The battery tray in our aircraft sags at its front unless something stands under it. Design that support; we build 200 aircraft a year.

Datum: centre plane, z up from the floor, at the station 241 mm behind the nose. The fuselage there is 193 mm wide at z = 161, and its belly is at z = 78, all measured outside a 1.1 mm skin. A joining strip 24 mm wide and 0.5 thick runs along the belly's centre. The tray is 3 mm thick and 132 wide, with its underside at z = 102. It has two slots of 24.2 x 3.2 mm, centred 36 mm either side of the middle. The packs stand on it and rise 93 mm above its underside. A longeron, a carbon tube of 6 mm, runs lengthwise 76 mm either side of the middle at z = 150.

The packs weigh 4.8 kg and 60% of that rests here. A hard landing at about 8 g makes it 230 N downward. It stays dry, between -10 and 45 °C.

230 N has to get from a flat tray into a thin curved skin without denting it. A flat frame does this if its edge follows the skin, because the glue then carries the load in shear along both sides.

I laser-cut it from 3 mm plywood, which is light, bonds well and needs no tool. Varnish keeps damp out.

Under the tray it fills the space down to the belly. At each side it rises to z = 140, which lengthens the glue line where the skin is steep. That leaves 7 mm under the longerons. The gap between these horns is 133.4 mm, so the 132 mm tray drops in with 0.7 mm at each side.

Two tabs, 24 mm wide and 2.8 mm high, enter the tray's slots and locate it without standing proud under the packs. The bottom is cropped flat to clear the joining strip.

The model, in build123d:

```python
"""Tray former, drawn lying flat: x runs across from the centre plane, y is the height above the floor, and z runs forward from the rear face, 244 mm behind the nose."""

import math
from build123d import *

CUT = Mode.SUBTRACT
KEEP = Mode.INTERSECT
SIDES = (1, -1)  # left, right
FAR = 1500
POD_WALL = 1.1
BOND = 0.2  # glue line between a skin and what is bonded into it
DRAFT = 0.02  # of the fuselage's skins, from their centre seam
SEAM_TAPE, SEAM_ROOM = (24, 0.5), 1.3  # a glass strip laps each centre seam from inside; the frames leave room for it and for the thicker wall there
PLY = 3  # frames, ribs and rails
POD = ((0, 7, 141, 148, 155, 0.55, 0.55), (8, 23, 127, 148, 168, 0.55, 0.55), (30, 47, 113, 149, 188, 0.56, 0.57),
       (80, 76, 96, 152, 216, 0.58, 0.62), (160, 93, 82, 157, 244, 0.61, 0.68), (280, 97, 77, 163, 257, 0.64, 0.7),
       (430, 97, 78, 171, 254, 0.66, 0.7), (560, 97, 85, 179, 249, 0.66, 0.7), (680, 92, 98, 184, 243, 0.66, 0.68),
       (760, 71, 114, 186, 237, 0.64, 0.62), (830, 46, 133, 186, 231, 0.6, 0.58), (870, 38, 142, 185, 227, 0.58, 0.58))
TRAY_Z = 102
TRAY_W = 132
TRAY_FORMER_Y = 241
TAB_X, TAB_W = 36, 24
LONGERON_Z = 150


def row(rows, x):
    """The row at x, on curves that pass through the given rows and never overshoot them."""
    k = max(min(sum(r[0] <= x for r in rows), len(rows) - 1) - 1, 0)
    rate = lambda i: [(b - a) / (rows[i + 1][0] - rows[i][0]) for a, b in zip(rows[i], rows[i + 1])]
    lean = lambda i: rate(0) if i == 0 else rate(i - 1) if i == len(rows) - 1 else [2 * p * q / (p + q) if p * q > 0 else 0 for p, q in zip(rate(i - 1), rate(i))]
    h = rows[k + 1][0] - rows[k][0]
    t = (x - rows[k][0]) / h
    return [(1 + 2 * t) * (1 - t) ** 2 * a + t * (1 - t) ** 2 * h * p + t * t * (3 - 2 * t) * b + t * t * (t - 1) * h * q
            for a, b, p, q in zip(rows[k], rows[k + 1], lean(k), lean(k + 1))]


def slopes(rows, x):
    return [(b - a) * 10 for a, b in zip(row(rows, x - 0.05), row(rows, x + 0.05))]


def hull_row(rows, y, inset=0.0):
    """Half width, bottom, widest line, top and fullness of the fuselage, inset under its skin."""
    (_, half, bottom, mid, top, above, below), lean = row(rows, y), slopes(rows, y)
    return half - inset * math.hypot(1, lean[1]), bottom + inset * math.hypot(1, lean[2]), mid, top - inset * math.hypot(1, lean[4]), above, below


def quarters(half, bottom, mid, top, above, below):
    """The poles of the left half's two curves, from the top round to the bottom."""
    return [[(0, top), (above * half, top - DRAFT * above * half), (half, mid + above * (top - mid)), (half, mid)],
            [(half, mid), (half, mid - below * (mid - bottom)), (below * half, bottom + DRAFT * below * half), (0, bottom)]]


def hull_point(rows, x, y, up=1):
    poles, low, high = quarters(*hull_row(rows, y))[up < 0][::up], 0, 1
    for _ in range(30):
        t = (low + high) / 2
        px, pz = (sum(w * p[i] for w, p in zip(((1 - t) ** 3, 3 * t * (1 - t) ** 2, 3 * t * t * (1 - t), t ** 3), poles)) for i in (0, 1))
        low, high = (t, high) if px < abs(x) else (low, t)
    return Vector(x, y, pz)


def frame_outline(rows, y):
    """What a frame that stands from y aft fills of the section. It is cropped flat under both seams."""
    a, b = (hull_row(rows, v, POD_WALL + BOND) for v in (y, y + PLY))
    left = quarters(min(a[0], b[0]), max(a[1], b[1]), a[2], min(a[3], b[3]), min(a[4], b[4]), min(a[5], b[5]))
    top, bottom = (up * (min(up * hull_point(rows, SEAM_TAPE[0] / 2, v, up).Z for v in (y, y + PLY)) - POD_WALL - SEAM_ROOM) for up in SIDES)
    with BuildSketch() as sketch:
        add(Face(Wire([Edge.make_bezier(*[(s * x, z) for x, z in poles]) for s in SIDES for poles in left])))
        with Locations((0, (top + bottom) / 2)):
            Rectangle(FAR, top - bottom, mode=KEEP)
    return sketch.sketch


def windows(w, h, r, *spots):
    with Locations(*spots):
        RectangleRounded(w, h, r, mode=CUT)


def plate(sketch, thickness=PLY):
    with BuildPart() as part:
        extrude(sketch.sketch, amount=thickness, dir=(0, 0, 1))
    return part.part


with BuildSketch() as sketch:
    add(frame_outline(POD, TRAY_FORMER_Y))
    windows(300, 200, 1, (0, LONGERON_Z + 90))
    windows(TRAY_W + 1.4, 98, 0.5, (0, TRAY_Z + 49))
    with Locations([(s * TAB_X, TRAY_Z) for s in SIDES]):
        Rectangle(TAB_W, 2 * PLY - 0.4)

result = plate(sketch)
```
